The shoulder of a robot arm has a strain wave gear without a housing, and this part holds the output bearing in front of it and clamps the gear's fixed ring, which passes up to 530 N m to the joint housing. With the fixed ring's front face as datum, the ring is 135 mm across with twelve 6.6 mm holes on a 120 mm circle over M6 threads in the housing, whose 135 mm bore runs on to 36.5 mm; a turning cup 101 mm across reaches 27.6 mm, and its 64 mm boss 28.6 mm; the crossed roller bearing, 70 x 100 x 13 mm, lies from 36 to 49 mm and is put in from the cup's side, followed by a nut with an M102 x 1 thread; and a turning shoulder 88 mm across starts at 52.5 mm. Beyond the housing a rubber sleeve leaves 116 mm across, the bearing is tilted by up to 433 N m, and 100 are needed a year.

Every working face is round and shares one axis, so the case is turned from 6061 hollow bar and then drilled.

Its flange is 12 mm thick, and twelve M6 screws pass it and the gear's ring into the housing. At 10 kN each they hold 12 x 10 kN x 0.15 x 0.06 m = 1,080 N m by friction. The flange is 134.9 mm across in a 135 mm bore, so the case can be trued with a dial gauge before the screws are tightened.

The barrel is 109 mm outside, which leaves room for the screw heads. Inside, 104 mm clears the cup by 1.5 mm all round. That 2.5 mm wall is the weakest section: 433,000 / 21,770 mm³ = 20 MPa. The bearing's outer ring stops against a 3 mm lip with a 90 mm bore, and the M102 x 1 thread behind it takes the nut. The case ends at 52 mm, half a millimetre short of the turning shoulder.

The model, in build123d:

```python
"""Shoulder gear case. The front face of the gear's fixed ring, the brief's datum, lies at z = 31.5; z points toward the output."""

from collections import namedtuple
from types import SimpleNamespace as Sizes
from build123d import *

SHOULDER_OFFSET = 176
RATIO = 100
WIDE = Sizes(outside=100, bore=88.5, m=6, screw=12, edge=8.5, tube=88.9, wall=6.35)
BEARING_WALL, BEARING = 9, Sizes(bore=20, seat=20.01, ring=23.8, outside=32, width=7, race=29.5, ball=3.5)  # 6804
SHAFT_SHOULDER = 8.6
SPACER = 4.3
STAR_T = 2
BRAKE_PLATE_T = 1.21
STAR_TIP = 28.5
SKIRT_WALL = 5
SEAT_FLANGE = 11
FLARE = 6
BOOT = 1.5
BOOT_PLAY = 0.5
FRONT_BEARING = Sizes(bore=40, seat=40.01, ring=45.5, outside=52, width=7, race=49, ball=3)  # 6808: it takes the wave generator's thrust
SHIELD = Sizes(t=4, lip=1.5, boss=58, clear=1)  # it carries that bearing, and keeps the grease from the motor
WAVE_HUB = Sizes(bore=26, d=44, pilot=5, pcd=33, m=3, recess=54)
RING_NUT = Sizes(t=6.5, nose=2, run_out=1.5, hole=2.5)  # one clamps each ring of a crossed roller bearing, with thread lock
ABUTMENT = 5
CASE_LIP = 3
SPLINE_RIM = 2.5
SPLINE_PILOT = 6
CASE_PLAY = 0.1  # the shoulder's gear case is set true to the housing's bore with a dial gauge before its screws are tightened


def joint_sizes(**given):
    """A joint's own frame: z along its axis toward the output, x along its side socket, 0 where the two cross."""
    j = Sizes(**{"ratio": RATIO, "shell": given["size"], "cup": None, **given})  # shell: the size of its cap, brake springs and covers
    gear, motor, cup = j.gear, j.motor, j.cup
    j.coil = (motor.length - motor.stack) / 2
    if cup:
        j.spline = j.seat + cup.width
        j.boss = j.spline + cup.length
        j.cup_room = j.rollers.outside + 4
        j.mouth, j.gear_end, j.grip = j.cup_room + 5, j.seat - SHIELD.clear - SHIELD.t, cup.width + gear.grip
        j.wave = j.seat - SHIELD.clear - SHIELD.lip
        j.input = j.wave + WAVE_HUB.pilot
        j.stack = j.wave - FRONT_BEARING.width - 3.5 - motor.stack
        waist = cup.d + 2 * SPLINE_RIM
        j.flare = [(j.barrel, j.neck - FLARE), (waist, j.neck), *([(waist, j.rim - FLARE), (gear.d, j.rim)] if waist < gear.d else [])]
    else:
        j.out, j.front, j.neck = j.seat + gear.proud, j.seat, j.seat - SEAT_FLANGE
        j.mouth, j.gear_end, j.grip = gear.body, j.seat - gear.depth - 1, gear.flange
        j.input = j.out + 1 - gear.length
        j.stack = j.gear_end - 1 - j.coil - motor.stack
        j.flare = [(j.barrel, j.neck - FLARE), (gear.d, j.neck)]
    j.wall = j.stack - j.coil - 4
    j.rear = j.wall - BEARING_WALL
    j.band = j.barrel - 1
    j.skirt = j.band - 2 * SKIRT_WALL
    j.lead_r = max((motor.d + motor.gap) / 4, STAR_TIP + 3.5)
    j.spring_height = round(SHAFT_SHOULDER + BEARING_WALL - BEARING.width - SPACER - STAR_T - BRAKE_PLATE_T - j.shim - (j.springs - 1) * j.spring.t, 2)
    j.lap = Sizes(d=gear.d + 2 * (BOOT + BOOT_PLAY), low=j.socket.outside / 2 + BOOT + 2 * BOOT_PLAY, high=j.boot + BOOT_PLAY)  # the next link's skirt
    return j


HEAVY_SPRING = Sizes(kind="DIN 2093 C", d=40, t=1, free=2.3, newtons=995)
J32 = joint_sizes(
    size=32, seat=57, barrel=128, back=84, socket=WIDE, floor=74, reach=91.5, saddle=72, web=8, dish=58, next=SHOULDER_OFFSET,
    rated=178, peak=433, speed=120, spring=HEAVY_SPRING, springs=1, shim=1.7, boot=75, lead=2.5,
    cover=Sizes(d=162, front=81.5, lip=140, branch=146, reach=93.5, blend=5, screw=33, rib=49),
    gear=Sizes(d=147, flange=11, pcd=132, m=5, screw=20, body=115, depth=32.5, proud=25, length=65.5, bore=36, shaft=44,
               face=97, face_pcd=72, face_n=12, face_m=5, face_screw=14, nose=54, nose_pcd=45, nose_m=4, grams=(3060, 900, 400)),
    motor=Sizes(d=100, stack=15, length=27, gap=75, bore=62, rim=2.5, slots=24, torque=2.4, grams=(255, 250, 177)))
J40 = joint_sizes(**vars(J32) | dict(
    size=40, name="Shoulder", hub="Output flange 40", seat=14.5, neck=-2, rim=J32.neck, front=68, ratio=120, rated=382, peak=530,
    gear=Sizes(d=J32.gear.d, flange=12, grip=12, pcd=120, m=6, screw=40, body=109),
    cup=Sizes(size=40, peak=802, d=135, width=17, teeth=101.6, length=28.6, boss=64, boss_t=8.5, bore=32, pcd=50, m=10, screw=30, grams=(850, 340, 510)),
    rollers=Sizes(bore=70, outside=100, width=13, pitch=84.2, roller=4.9, static=27.7, z=67.5, nut=-1, grams=(200, 150)),
    motor=Sizes(d=100, stack=30, length=42, gap=75, bore=62, rim=2.5, slots=24, torque=4.6, grams=(590, 250, 317))))
PITCH = {2.5: 0.45, 3: 0.5, 4: 0.7, 5: 0.8, 6: 1, 8: 1.25, 10: 1.5, 12: 1.75, 16: 1, 18: 1, 20: 1.5, 50: 1, 70: 1, 82: 1, 102: 1}  # fine from M16
CLEAR = {2.5: 2.9, 3: 3.4, 4: 4.5, 5: 5.5, 6: 6.6, 8: 9, 10: 11}
HEAD = {2.5: 4.5, 3: 5.5, 4: 7, 5: 8.5, 6: 10, 8: 13, 10: 16}
DOWN = (Align.CENTER, Align.CENTER, Align.MAX)
FLIP = Rot(180, 0, 0)
Holes = namedtuple("Holes", "spots d depth kind recess", defaults=("plain", None))


def tapped(spots, m, depth):
    return Holes(spots, m, depth, "tapped")


def clearance(spots, m, depth):
    return Holes(spots, CLEAR[m], depth)


def counterbored(spots, m, depth, grip):
    return Holes(spots, CLEAR[m], depth, "counterbored", (HEAD[m] + 0.7, depth - grip))


def drill(*patterns):
    """Cuts hole patterns into the part that is being built. A tap drill runs two pitches past its thread."""
    for holes in patterns:
        with Locations(*[spot * Pos(0, 0, 0.5) for spot in holes.spots]):
            Cylinder(holes.d / 2, holes.depth + 0.5, align=DOWN, mode=Mode.SUBTRACT)
            if holes.kind == "tapped":
                Cylinder((holes.d - PITCH[holes.d]) / 2, holes.depth + 0.5 + 2 * PITCH[holes.d], align=DOWN, mode=Mode.SUBTRACT)
            elif holes.kind == "pointed":
                with Locations((0, 0, -holes.depth - 0.5)):
                    Cone(0, holes.d / 2, 0.3 * holes.d, align=DOWN, mode=Mode.SUBTRACT)
            elif holes.kind == "countersunk":
                Cone(1, holes.recess / 2 + 0.5, holes.recess / 2 - 0.5, align=DOWN, mode=Mode.SUBTRACT)
            elif holes.kind == "counterbored":
                Cylinder(holes.recess[0] / 2, holes.recess[1] + 0.5, align=DOWN, mode=Mode.SUBTRACT)


def on_circle(pcd, count, z, start=0, down=False):
    return [Rot(0, 0, start + k * 360 / count) * Pos(pcd / 2, 0, z) * (FLIP if down else Pos()) for k in range(count)]


def lifted(spots, by):
    return [spot * Pos(0, 0, by) for spot in spots]


def profile(*corners):
    """The (r, z) outline of a turned section, from corners (diameter, z) or (diameter, z, chamfer)."""
    points, out = [Vector(c[0] / 2, c[1]) for c in corners], []
    for k, corner in enumerate(corners):
        if len(corner) == 2:
            out.append(points[k])
        else:
            out += [points[k] + (points[n % len(points)] - points[k]).normalized() * corner[2] for n in (k - 1, k + 1)]
    return [(round(p.X, 4), round(p.Y, 4)) for p in out]


def outline(corners, plane=Plane.XY):
    """A sketch from corners (x, y) or (x, y, radius)."""
    with BuildSketch(plane) as shape:
        turn = sum(a[0] * b[1] - b[0] * a[1] for a, b in zip(corners, [*corners[1:], corners[0]]))
        Polygon(*[c[:2] for c in (corners if turn > 0 else corners[::-1])], align=None)
        for x, y, radius in (c for c in corners if len(c) == 3):
            fillet(shape.vertices().sort_by_distance((x, y, 0))[0], radius)
    return shape.sketch


def turn(section):
    """Revolves an (r, z) section about z; its seam lies at -x, away from side sockets."""
    revolve(outline(section, Plane((0, 0, 0), (-1, 0, 0), (0, 1, 0))), Axis.Z)


def seat_holes(j):
    return tapped(on_circle(j.gear.pcd, 12, j.seat, 15), j.gear.m, j.gear.screw - j.grip + 1.5)


def case_thread(j):
    b = j.rollers
    return tapped([Pos(0, 0, b.z - RING_NUT.t - 1) * FLIP], b.outside + 2, RING_NUT.t + 1 - RING_NUT.run_out)


def gear_case_profile(j, threaded=True):
    """It lies in the housing's bore where that runs on past the circular spline; else it is centred on the spline itself."""
    b, d, top, thread = j.rollers, j.cup.d, j.spline + j.gear.flange, case_thread(j)
    lip, start, core = b.z + b.width, thread.spots[0].position.Z, thread.d - PITCH[thread.d]
    flange = [(d - CASE_PLAY, j.spline, 0.5), (d - CASE_PLAY, top, 0.5)] if j.front > top else [(d, j.spline), (d, j.spline - SPLINE_PILOT, 0.5), (j.gear.d, j.spline - SPLINE_PILOT, 0.5), (j.gear.d, top, 0.5)]
    nut = [(core, start + thread.depth), (thread.d, start + thread.depth), (thread.d, start)] if threaded else [(core, start, 0.5)]
    return profile((j.cup_room, j.spline, 0.5), *flange, (j.gear.body, top), (j.gear.body, lip + CASE_LIP, 1), (b.outside - 2 * ABUTMENT, lip + CASE_LIP), (b.outside - 2 * ABUTMENT, lip),
                   (b.outside, lip), (b.outside, b.z + 0.5), (core, b.z), *nut, (j.cup_room, start))


def gear_case_holes(j):
    g, spots = j.gear, lifted(seat_holes(j).spots, j.cup.width + j.gear.flange)
    return counterbored(spots, g.m, g.flange, g.grip) if g.grip < g.flange else clearance(spots, g.m, g.flange)


j = J40
section = gear_case_profile(j)
holes = [gear_case_holes(j)]
grooves = ()

with BuildPart() as piece:
    turn(section)
    for d, z0, z1 in grooves:
        revolve(outline(profile((d, z0), (d + 80, z0), (d + 80, z1), (d, z1)), Plane.XZ), Axis.Z, mode=Mode.SUBTRACT)
    drill(*holes)

result = piece.part
```
